- Spindle of a small CNC lathe: holds bar of up to 10 mm, fed through from behind, and turns it at up to 2,770 rpm with 0.45 N m at peak.
- Datum: the headstock's front face, z rearward.
- Bearings: two 6004, 20 mm bore, from z = 2 to 14 and 64.2 to 76.2. A 3/4-16 nut, 7.5 long, pushes on the rear inner ring to set the preload.
- Front cover with a 25.8 mm hole, from z = -1.6.
- Collet: ER-16, seat 16 mm at the mouth with 8 degrees a side, nut M22 x 1.5. The mouth stands at z = -25.
- Pulley: 14.3 mm bore from z = 84.5 to 101, with a 10-32 set screw at z = 91.
- Drilling thrust: 150 N rearward.
- The operator must hold the spindle while closing the collet.
- 200 a year.

The bar decides the bore, 10.3 mm right through, and everything else is built round it. The thinnest place is at the pulley's set screw, where a 0.6 mm flat leaves 1.4 mm. I use 42CrMo4 as sold, tempered to about 30 HRC, turned and then ground.

A 25.4 mm collar rests on the front inner ring and passes thrust straight into it. The front journal is 20.01 mm, a press fit. The rear one is 19.99 mm, so that its ring slides and the nut can set the preload. That journal ends 1 mm before the ring's rear face, so the nut meets the ring and not a step.

Between the journals the shaft drops to 19.4 mm, which lets the front bearing's ring pass freely on its way to its seat.

Two flats, 22 mm across, on the collar take a wrench for closing the collet. A 4 mm cross hole for a bar would not do instead. A 4 mm bar has a section modulus of 6.3 mm³, so even at 1,000 MPa it bends at about 6 N m, and an ER-16 nut is closed with 40 N m or more. Drilled to the axis from the middle of a flat, the hole would also break into the last 3.5 mm of the collet's seat. So the collar has the flats alone.

CAD program (CadQuery, mm):

```python
"""Spindle."""

import math
import cadquery as cq

INCH = 25.4
RING_FIT = 0.01  # interference of a bearing's ring
THREAD = {"2-56": (2.18, 0.454, 1.75), "5-40": (3.18, 0.635, 2.55), "6-32": (3.51, 0.794, 2.7), "8-32": (4.17, 0.794, 3.4),
          "10-32": (4.83, 0.794, 4.05), "1/4-20": (6.35, 1.27, 5.1), "3/8-24": (9.53, 1.058, 8.5), "3/4-16": (19.05, 1.588, 17.5)}
CASE_L = 3 * INCH
BEARING_BORE = 20
BEARING_W = 12
BEARING_IN = 2
JOURNAL_D = BEARING_BORE + RING_FIT
REAR_JOURNAL_D, JOURNAL_LEAD = BEARING_BORE - 0.01, 0.8  # the rear inner ring slides, so that the nut sets the preload
NOSE = -25
NOSE_D = 22
NOSE_SEAT = 16
NOSE_ANGLE = 8
COLLAR, COLLAR_D, SPINDLE_BORE = -10, 25.4, 10.3
WRENCH_AF, WRENCH_END = 22, -2.5  # flats on the collar
SEAT_L = (NOSE_SEAT - SPINDLE_BORE) / 2 / math.tan(math.radians(NOSE_ANGLE))
SPINDLE_SHOULDER, SPINDLE_END, PULLEY_BORE, SHAFT_FLAT = 84.5, 120, 14.3, 0.6
PULLEY_SET = 91


def half_section(points):
    """The section of a turned piece, from (diameter, z) points."""
    return cq.Workplane("XZ").polyline([(d / 2, z) for d, z in points]).close()


JOURNALS = [(BEARING_IN, BEARING_IN + BEARING_W + 0.5), (CASE_L - BEARING_W - 0.5, CASE_L - 1)]
SPINDLE_NOSE = [(NOSE_D - 2, NOSE), (NOSE_D, NOSE + 1), (NOSE_D, COLLAR - 2.5), (NOSE_D - 2.4, COLLAR - 2.5), (NOSE_D - 2.4, COLLAR), (COLLAR_D - 1, COLLAR), (COLLAR_D, COLLAR + 0.5), (COLLAR_D, BEARING_IN)]
SPINDLE_TAIL = [(JOURNAL_D, JOURNALS[0][0]), (JOURNAL_D, JOURNALS[0][1]), (BEARING_BORE - 0.6, JOURNALS[0][1] + 1), (BEARING_BORE - 0.6, JOURNALS[1][0] - 1), (REAR_JOURNAL_D, JOURNALS[1][0]),
                (REAR_JOURNAL_D, JOURNALS[1][1] - JOURNAL_LEAD), (THREAD["3/4-16"][0], JOURNALS[1][1]),
                (16.8, JOURNALS[1][1]), (16.8, JOURNALS[1][1] + 2.5), (THREAD["3/4-16"][0], JOURNALS[1][1] + 2.5), (THREAD["3/4-16"][0], SPINDLE_SHOULDER - 1),
                (17, SPINDLE_SHOULDER), (PULLEY_BORE - 0.03, SPINDLE_SHOULDER), (PULLEY_BORE - 0.03, SPINDLE_END - 0.5), (PULLEY_BORE - 1, SPINDLE_END)]
FLAT_L = 8

spindle = half_section(
    SPINDLE_NOSE + SPINDLE_TAIL + [(SPINDLE_BORE, SPINDLE_END), (SPINDLE_BORE, NOSE + SEAT_L), (NOSE_SEAT, NOSE)]
).revolve(360, (0, 0, 0), (0, 1, 0))

shaft_flat = cq.Workplane("XY", origin=(SHAFT_FLAT - PULLEY_BORE, 0, PULLEY_SET)).box(PULLEY_BORE, PULLEY_BORE, FLAT_L)

# a wrench here holds the spindle while the collet is closed
wrench_flats = (
    cq.Workplane("XY", origin=(0, 0, COLLAR))
    .rarray(WRENCH_AF + COLLAR_D, 1, 2, 1)
    .rect(COLLAR_D, COLLAR_D)
    .extrude(WRENCH_END - COLLAR)
)

result = spindle.cut(shaft_flat).cut(wrench_flats)
```
